- Front cover of a robot's slim upright axis. It keeps hands and dirt off the moving screw.
- Depths are measured from the axis's back face, heights from the cover's lower end.
- Two end caps, 672 mm apart, are its only supports. Their outline is 105 mm wide and 75 deep, and M4 screws come through them 43.5 mm to each side of the middle, at a depth of 69.
- The slider's wings run out at both sides behind the cover. Their front is at a depth of 63.
- A motor 60 mm wide reaches to a depth of 70 near the top. Its 17 mm socket points forward at height 657, in the middle, reaches to a depth of 82 and must stay accessible. The plug on it is 28 mm wide and begins at a depth of 75.5.
- A hand pushing with 50 N halfway up must not make the cover touch the wings.
- 24 a year.

With no support between the caps, the cover must be stiff along 672 mm. A flat 3 mm sheet would bend by almost 20 mm under 50 N. Thick ribs along both edges bring that down to about 1.1 mm, and the wings are 1.5 mm behind them.

The ribs run from 38 mm to the edge at 52.5 mm, so they also hold the M4 threads in their ends. Between them the wall is only 3 mm thick, with its inner face at a depth of 72, which leaves 2 mm in front of the motor.

A constant section with thick edges and a thin middle is natural for an extrusion in 6063. The outside follows the caps' outline, with rounded corners that blend into the front. After sawing, one 20 mm hole is drilled for the socket and four holes are tapped. The lid is then anodised.

CAD program (build123d, mm):

```python
"""Z lid. Its lower end lies at z = 12, so a height in the brief is z - 12; depths run along -y from y = 0."""

from build123d import *

UP = (0, 0, 1)
DOWN = (0, 0, -1)
FRONT = (0, -1, 0)
SIDES = (-1, 1)
CUT = Mode.SUBTRACT
PITCH = {3: 0.5, 4: 0.7, 5: 0.8, 6: 1, 8: 1.25, 16: 2}
CORE = {3: 2.5, 4: 3.3, 5: 4.2, 6: 5, 8: 6.8, 16: 14}
Z_MOTOR_L = 126
SOCKET_BACK = 13
Z_HEIGHT = 696
Z_W = 105
Z_D = 75
Z_CAP_T = 12
Z_CROWN_R = (8, 120)
Z_LID_EDGE = 64.5
Z_LID_RIB = 38
Z_LID_T = 3
Z_LID_PORTS = [(s * 43.5, -69) for s in SIDES]
SUPPORT_Z = 488
SUPPORT_H = 19.7
SUPPORT_GAP = 0.3  # between the screw's bearing support and the motor's mount above it
MOUNT_H = 48
Z_SOCKET_HOLE = 20  # behind the motor's plug


def bosses(points, way, d, length, mode=Mode.ADD):
    """Cylinders that stand out from the points along way."""
    with Locations(*[Plane(p, z_dir=way) for p in points]):
        Cylinder(d / 2, length, align=(Align.CENTER, Align.CENTER, Align.MIN), mode=mode)


def holes(points, way, d, depth):
    """Holes into a face that looks along way."""
    bosses(points, -Vector(way), d, depth, CUT)


def tapped(points, way, m, depth, blind=True):
    holes(points, way, m, depth)
    if blind:
        holes(points, way, CORE[m], depth + 3 * PITCH[m])


def outline(plane, points, radii=None):
    """A closed sketch; radii rounds the corners with those numbers."""
    with BuildSketch(plane) as shape:
        with BuildLine():
            Polyline(*points, close=True)
        make_face()
        for k, r in (radii or {}).items():
            fillet(shape.vertices().sort_by_distance(points[k])[0], r)
    return shape.sketch


def both_halves(half):
    return half + [(-a, b) for a, b in half[::-1] if a]


def symmetric(plane, half, radii):
    """A sketch from its right half, with those corners rounded on both sides."""
    return outline(plane, both_halves(half), {**radii, **{-1 - k: r for k, r in radii.items()}})


Z_CROWN = [(Z_W / 2, 2 - Z_D), (Z_W / 2 - 22, -Z_D)]  # a round corner, then a long blend into the front
MOUNT_Z = SUPPORT_Z + SUPPORT_H + SUPPORT_GAP
Z_SOCKET_AT = MOUNT_Z + MOUNT_H + Z_MOTOR_L - SOCKET_BACK


def z_lid_section(z=0):
    half = [(Z_LID_RIB - 4, Z_LID_T - Z_D), (Z_LID_RIB, -Z_LID_EDGE - 4), (Z_LID_RIB, -Z_LID_EDGE), (Z_W / 2, -Z_LID_EDGE), *Z_CROWN]
    return symmetric(Plane.XY.offset(z), half, dict(enumerate(Z_CROWN_R, 4)))


low, top = Z_CAP_T, Z_HEIGHT - Z_CAP_T
with BuildPart() as lid:
    extrude(z_lid_section(low), top - low, dir=UP)
    holes([(0, -Z_D, Z_SOCKET_AT)], FRONT, Z_SOCKET_HOLE, Z_LID_T)
    for z, way in ((low, DOWN), (top, UP)):
        tapped([(x, y, z) for x, y in Z_LID_PORTS], way, 4, 11)

result = lid.part
```
